Design the panel on top of a robotic mower that carries two hatches, the stop button and the rain sensor. Coordinates in mm: x forward from the rear axle, y sideways, z up from the ground.

- It lies in a recess 2.7 deep in the curved shell, x −99 to 350, up to 188 wide. A 6 stud on the shell, at (−45, 0), locates it.
- Shell screws, 3.5, from below: (−80, ±66, 226), (110, ±58, 218), (250, 0, 208).
- Hatch pins, 3 × 30, across at y ±28: x 200, z 232.6 and x 59, z 246.5. Hatch magnets, 6 × 3: (86, 30), (−45, 22).
- Button: two 6.9 stems at x −71.5, y ±24, travel 4.5. Its switch hangs between them at z 234, on two 2.9 screws 23 apart, with an 8 neck.
- Rain pins, 2.6: x 319, y ±4.
- Openings: height knob, 50 across, at x 160; keys and display, x −29 to 39, y ±33; 25 washers at (96, 0) and (−41, ±54). All stay still while the shell sways 6.
- Sun and rain, unpainted. 20,000 a year.

So many fittings share this panel that I mould them all into one piece of ASA, which keeps its colour in the sun. The wall is 2.5 mm thick and follows the roof, with 0.3 mm round its rim.

The openings allow for the sway. A 25 mm washer moving 6 mm either way needs 37 mm, so those holes are 39 mm. The knob's window is 80 mm, which also leaves room for fingers.

The hinge bearings would normally need slides. Here each is open from above at its ends and from below in its middle. The two mould halves form them, and together the parts enclose the pin.

The button's stems run in sleeves 19 mm long, so a push off centre doesn't jam them. A plinth between the sleeves lets the switch's neck through, and the switch hangs on two bosses below it. The shell screws enter bosses from underneath, so none shows. The plastic between the rain pins insulates them from each other.

CAD program (build123d, mm):

```python
"""Top panel."""

from functools import cache
from math import hypot, radians, tan
from build123d import *

def both(places):
    """Each place, and its twin on the right side."""
    return [(x, side * y, *rest) for x, y, *rest in places for side in (1, -1)]


THIN = 2.5  # small mouldings
DRAFT = 1
ROOF_LINE = [(-170, 240), (-100, 242), (0, 240.5), (97, 234), (190, 224), (250, 215), (300, 204), (348, 186.5), (380, 171), (420, 148)]
ROOF_CROWN, ROOF_HALF = 12, 230
SHELL_FOOT_Z, SHELL_HEAD_Z = 20, 300  # the prism on the panel's outline runs from 10 below the first to 10 above the second
PANEL = [(-99, 0), (-98, 50), (-94, 87), (-50, 89), (-4, 89), (22, 94), (97, 89), (195, 76), (250, 60), (300, 42), (347, 25), (349, 13), (350, 0)]
PANEL_CORNERS = (2, 4, 5, 10)
HUMP = [(-80, 62, 253.5, 80, 3), (0, 65, 253, 84, 3), (66, 66, 250, 85, 3), (135, 63, 245, 80, 3), (206, 57, 235.5, 70, 3), (255, 49, 223, 54, 2), (312, 34, 197, 33, 1)]
PANEL_GAP = 0.3
FRONT_PIVOT, REAR_PIVOT, HINGE_Y, HINGE_PIN = (200, 232.6), (59, 246.5), 28, (3, 30)  # (x, z)
CATCHES = {"front": (86, 30), "rear": (-45, 22)}
SMALL_MAGNET = (6, 3)
HATCH_NOSE = 7
HATCH_GAP = 0.6
HATCH_SWING_GAP = 2.6
FRONT_HATCH_REAR = [(68.2, 0), (69, 42), (79, 62), (88, 95)]
REAR_HATCH_DIP = (33, 236)
CHEEK_Y = 50
CHEEK_CORE = [(44, 52), (71.8, 52), (76.4, 62), (85.4, 95), (44, 95)]
KEYPAD_WINDOW = ((-36, 46), (-42, 42))
STUD_X = -45
STUD_D = 6
PANEL_SCREWS = both([(-80, 66, 226), (110, 58, 218)]) + [(250, 0, 208)]
BUTTON_X = (-88, -55)
BUTTON_HALF = 39
BUTTON_MID_X, BUTTON_STEM_Y, BUTTON_STEM_D, BUTTON_SLEEVE_Z, PLINTH_Z = sum(BUTTON_X) / 2, 24, 6.9, (231, 250), 243.5
RAIN_X = 319
RAIN_Y = 4
KEEPERS = [(96, 0), *both([(-41, 54)])]
KEEPER_WINDOW = 39
STOP_SWITCH = dict(body=(13, 14, 9), flange=(10, 30, 2.5), seat=234, screws=23, neck=(8, 9), plunger=(4, 16), stroke=5)  # heights from its seat under the panel
PILOT = 2.8
BOSS = 7.4
PILOT_DEPTH = 11.5
SMALL_SCREW = 2.9
SPINDLE_X = 160
KNOB_WINDOW_D = 80


def slope(angle):
    return tan(radians(angle))


def curve(points):
    points = [Vector(p) for p in points]
    return Edge.make_line(*points) if len(points) == 2 else Edge.make_spline(points, parameters=list(range(len(points))))


def on_line(line, x):
    """Height of a side view's line at x."""
    return Edge.make_spline(line).intersect(Axis((x, 0, 0), (0, 1, 0))).vertices()[0].Y


def ring(half):
    return [Vector(p) for p in half] + [Vector(p[0], -p[1], *p[2:]) for p in half[-2:0:-1]]


def outline(points, corners):
    """A closed wire through a ring, smooth between its corners."""
    n = len(points)
    stops = sorted({*corners, *(n - k for k in corners)})
    return Wire([curve([points[k % n] for k in range(a, b + 1)]) for a, b in zip(stops, stops[1:] + [stops[0] + n])])


def inset(half, by):
    """The outline drawn in by so much in plan."""
    points = ring(half)
    ways = [Vector((points[(k + 1) % len(points)] - p).normalized() + (p - points[k - 1]).normalized()) for k, p in enumerate(points[:len(half)])]
    return [tuple(p + Vector(w.Y, -w.X).normalized() * by) for p, w in zip(points, ways)]


def plan(half, corners, by=0.0, z=(SHELL_FOOT_Z - 10, SHELL_HEAD_Z + 10)):
    """An upright prism on an outline."""
    return Solid.extrude(Face(outline(ring(inset([(x, y, z[0]) for x, y in half], by)), corners)), (0, 0, z[1] - z[0]))


def side_view(points, smooth=(), half=230):
    """A prism across the mower: a smooth line, then straight on through points, all as (x, z)."""
    line, corners = [(x, -half, z) for x, z in smooth], [(x, -half, z) for x, z in points]
    if not smooth:
        return Solid.extrude(Face(Wire.make_polygon(corners)), (0, 2 * half, 0))
    rest = Wire.make_polygon([line[-1], *corners, line[0]], close=False)
    return Solid.extrude(Face(Wire([Edge.make_spline(line), *rest.edges()])), (0, 2 * half, 0))


def block(x, y, z):
    return Solid.make_box(abs(x[1] - x[0]), abs(y[1] - y[0]), abs(z[1] - z[0]), Plane((min(x), min(y), min(z))))


def rounded(points, r):
    """A polygon with radius r, or a radius each, at its corners."""
    face = Face(Wire.make_polygon(points))
    for p, radius in zip(points, r if isinstance(r, (list, tuple)) else [r] * len(points)):
        if radius:
            face = face.fillet_2d(radius, [face.vertices().sort_by_distance(p)[0]])
    return face


def pad(x, y, z, r=0, draft=DRAFT, grow=0.0):
    """A rounded block that has its size at z[0] and narrows toward z[1]."""
    def rim(height, out):
        x0, x1, y0, y1 = min(x) - out, max(x) + out, min(y) - out, max(y) + out
        return rounded([(x0, y0, height), (x1, y0, height), (x1, y1, height), (x0, y1, height)], r and max(r + out, 0.3)).outer_wire()
    return Solid.make_loft([rim(z[0], grow), rim(z[1], grow - abs(z[1] - z[0]) * slope(draft))], ruled=True)


def boss(d, z0, z1, at=(0, 0), draft=DRAFT):
    """A round boss or core pin that has diameter d at z0 and narrows toward z1."""
    base, high = Plane((at[0], at[1], z0), x_dir=(1, 0, 0), z_dir=(0, 0, 1 if z1 > z0 else -1)), abs(z1 - z0)
    return Solid.make_cone(d / 2, d / 2 - high * slope(draft), high, base) if draft else Solid.make_cylinder(d / 2, high, base)


def hole(d, z0, z1, at=(0, 0)):
    return boss(d, z0, z1, at, 0)


def rod(d, start, end):
    way = Vector(end) - Vector(start)
    return Solid.make_cylinder(d / 2, way.length, Plane(start, z_dir=way))


def cut(*shapes):
    for shape in shapes:
        add(shape, mode=Mode.SUBTRACT)


def screw_boss(at, seat, root):
    """A boss whose end lies at seat."""
    return boss(BOSS, seat, root, at, -0.5)


def pilot(at, seat, way=1, depth=PILOT_DEPTH):
    return boss(PILOT, seat - way * 0.3, seat + way * depth, at, 0.5)


def pilot_under(outside, x, y, seat):
    """A pilot hole that is cored up to the wall above it."""
    top = max(point.Z for point, _ in outside.find_intersection_points(Axis((x, y, seat), (0, 0, 1))))
    return pilot((x, y), seat, 1, top - THIN - seat)


@cache
def under_roof(depth=0.0):
    steep = lambda x: 1 + 0.13 * max(x - 190, 0) / 190
    sections = []
    for y, drop in ((-ROOF_HALF, ROOF_CROWN), (0, 0), (ROOF_HALF, ROOF_CROWN)):
        line = [(x, y, z - drop - depth * steep(x)) for x, z in ROOF_LINE]
        foot = Wire.make_polygon([line[-1], (line[-1][0], y, 0), (line[0][0], y, 0), line[0]], close=False)
        sections.append(Wire([Edge.make_spline(line), *foot.edges()]))
    return Solid.make_loft(sections)


def roof_z(x, y):
    return on_line(ROOF_LINE, x) - ROOF_CROWN * (y / ROOF_HALF) ** 2


@cache
def hump(wall=0.0):
    sections = []
    for x, ridge, top, foot, crown in HUMP:
        roof = min(roof_z(x, foot), top - 8)
        lean, low, high = max((foot - ridge) / (top - roof), 0.5), roof - 14 - wall, top - wall
        wide, narrow = (ridge + lean * (top - z) - wall * hypot(1, lean) for z in (low, high))
        sides = Wire.make_polygon([(x, -narrow, high), (x, -wide, low), (x, wide, low), (x, narrow, high)], close=False)
        sections.append(Wire([*sides.edges(), Edge.make_three_point_arc((x, narrow, high), (x, 0, high + crown), (x, -narrow, high))]))
    return Solid.make_loft(sections)


def knob_window():
    return hole(KNOB_WINDOW_D, 200, 236, (SPINDLE_X, 0))


def stop_switch_screws():
    return both([(BUTTON_MID_X, STOP_SWITCH["screws"] / 2)])


def front_hatch_field(grow=0.0):
    (x, z), r = FRONT_PIVOT, HATCH_NOSE + grow
    knee = z - r * slope(22.5)
    side = rounded([(px, -100, pz) for px, pz in ((40, 270), (40, knee - 30), (x + r - 30, knee - 30), (x + r, knee), (x + r + grow / 3, 270))], [0, 0, 0, r, 0])
    back, lean = (HATCH_GAP - 0.8, 1.5) if grow else (0, 0)  # the panel's opening has draft
    edge = [(px - back, py, 190) for px, py in FRONT_HATCH_REAR[1:]]
    corners = [(px, -py, pz) for px, py, pz in edge[::-1]] + [(FRONT_HATCH_REAR[0][0] - back, 0, 190)] + edge + [(230, 95, 190), (230, -95, 190)]
    return Solid.extrude(side, (0, 200, 0)) & Solid.extrude(Face(Wire.make_polygon(corners)), (-lean, 0, 90))


def rear_hatch_field(grow=0.0):
    (x, z), (dx, dz) = REAR_PIVOT, REAR_HATCH_DIP
    nose = x + HATCH_NOSE + grow
    return side_view([(-100, 270), (-100, 220), (dx - 36, 220 - grow), (dx, dz - grow), (nose, z + 3 - grow), (nose, 270)], half=100)


def hinge_places():
    return [(x, side * HINGE_Y, z) for x, z in (FRONT_PIVOT, REAR_PIVOT) for side in (1, -1)]


def rear_hatch_swing(grow=0.0):
    """The room that the rear hatch's nose sweeps."""
    (x, z), r, half = REAR_PIVOT, HATCH_NOSE + 2 + grow, 72 + grow
    return Solid.extrude(rounded([(px, -half, pz) for px, pz in ((x - 20, 270), (x - 20, z - r), (x + r, z - r), (x + r + 0.5, 270))], [0, 0, r - 0.1, 0]), (0, 2 * half, 0))


@cache
def panel_forms():
    pin, (fx, fz) = HINGE_PIN[0] + 0.2, FRONT_PIVOT
    nose = fx + HATCH_NOSE + HATCH_SWING_GAP + THIN
    sides = Compound([pad((20, 100), (side * CHEEK_Y, side * 100), (230, 270)) for side in (1, -1)])
    stems = both([(BUTTON_MID_X, BUTTON_STEM_Y)])
    with BuildPart() as raised:  # the nose of the raised middle, and the cheeks between the hatches
        add(hump() & Compound([*sides.solids(), block((170, 330), (-100, 100), (150, 270))]))
        cut(front_hatch_field(HATCH_SWING_GAP), rear_hatch_field(HATCH_GAP))
        cut(rear_hatch_swing())
    with BuildPart() as outside:
        add([under_roof(), raised.part])
        add(plan(PANEL, PANEL_CORNERS, PANEL_GAP), mode=Mode.INTERSECT)
        add(pad(BUTTON_X, (-BUTTON_HALF, BUTTON_HALF), (PLINTH_Z - 4, PLINTH_Z), 6, 8, 2))
        add([boss(BUTTON_STEM_D + 4.4, PLINTH_Z - 1, BUTTON_SLEEVE_Z[1], at) for at in stems])
        cut([boss(BUTTON_STEM_D + 0.3, BUTTON_SLEEVE_Z[0], 260, at, -0.6) for at in stems])
        for x, y, z in hinge_places():  # pin bearings: open from above at both ends, from below in the middle
            add(Solid.extrude(rounded([(x + a, y - 4.2, z + b) for a, b in ((-3.3, -16), (3.3, -16), (2.9, 2.9), (-2.9, 2.9))], [0, 0, 2.8, 2.8]), (0, 8.4, 0)))
            for side in (1, -1):
                cut(rod(pin, (x, y + side * 1.4, z), (x, y + side * 5, z)), block((x - pin / 2, x + pin / 2), (y + side * 1.4, y + side * 5), (z, z + 5)))
        for hatch, at in CATCHES.items():
            (d, high), face = SMALL_MAGNET, catch_z(hatch)
            add(boss(d + 3, face, face - high - 1.5, at, -DRAFT))
            cut(hole(d + 0.1, face - high, face + 1, at))
        cut([hole(4.4, rain_seat(), rain_seat() + 5, at) for at in both([(RAIN_X, RAIN_Y)])])
    with BuildPart() as inside:
        add(under_roof(THIN))
        add(hump(THIN) & side_view([(nose - 25, fz - 30), (nose, fz - 5), (nose + 1, 270), (330, 270), (330, 150), (nose - 25, 150)]))
        cheek = Solid.extrude_taper(Face(Wire.make_polygon([(x, y, 230) for x, y in CHEEK_CORE])), (0, 0, 22), DRAFT)
        add([(hump(THIN) & core) - rear_hatch_field(THIN) - rear_hatch_swing(2) for core in (cheek, cheek.mirror(Plane.XZ))])
        cut([screw_boss((x, y), z, z + 30) for x, y, z in PANEL_SCREWS])
        cut([boss(BUTTON_STEM_D + 4, BUTTON_SLEEVE_Z[0], PLINTH_Z, at, -DRAFT) for at in stems])
        cut([boss(5.6, rain_seat() - 7, rain_seat() + 3, at, -DRAFT) for at in both([(RAIN_X, RAIN_Y)])])
        add([pilot_under(outside.part, *s) for s in PANEL_SCREWS])
        add([shape for at in both([(RAIN_X, RAIN_Y)]) for shape in (hole(2.5, rain_seat() - 3, 210, at), boss(2.5, rain_seat() - 3, 180, at, -DRAFT))])
        add([knob_window(), pad(*KEYPAD_WINDOW, (220, 250), 12, 0), hole(STUD_D + 0.4, 220, 250, (STUD_X, 0)), *(hole(KEEPER_WINDOW, 220, 250, at) for at in KEEPERS)])
        seat = STOP_SWITCH["seat"]  # the stop switch hangs on two bosses, with its neck through the plinth
        cut([boss(2.2 * SMALL_SCREW, seat, PLINTH_Z - 1, at, -DRAFT) for at in stop_switch_screws()])
        add([boss(0.8 * SMALL_SCREW, seat - 0.3, seat + 7.8, at, 0.5) for at in stop_switch_screws()] + [boss(STOP_SWITCH["neck"][0] + 0.2, PLINTH_Z + 1, seat, (BUTTON_MID_X, 0), -DRAFT)])
        for x, y, z in hinge_places():
            add([rod(pin, (x, y - 1.4, z), (x, y + 1.4, z)), pad((x - pin / 2, x + pin / 2), (y - 1.4, y + 1.4), (z, z - 20), draft=-0.6)])
    return outside.part, inside.part


def rain_seat():
    return round(roof_z(RAIN_X, RAIN_Y) - 0.9, 1)


def catch_z(hatch):
    """The face of the panel's magnet."""
    return round(roof_z(*CATCHES[hatch]) + SMALL_MAGNET[1] + 0.4, 1)


outside, inside = panel_forms()
with BuildPart() as panel:
    add(outside)
    cut(inside)

result = panel.part
```
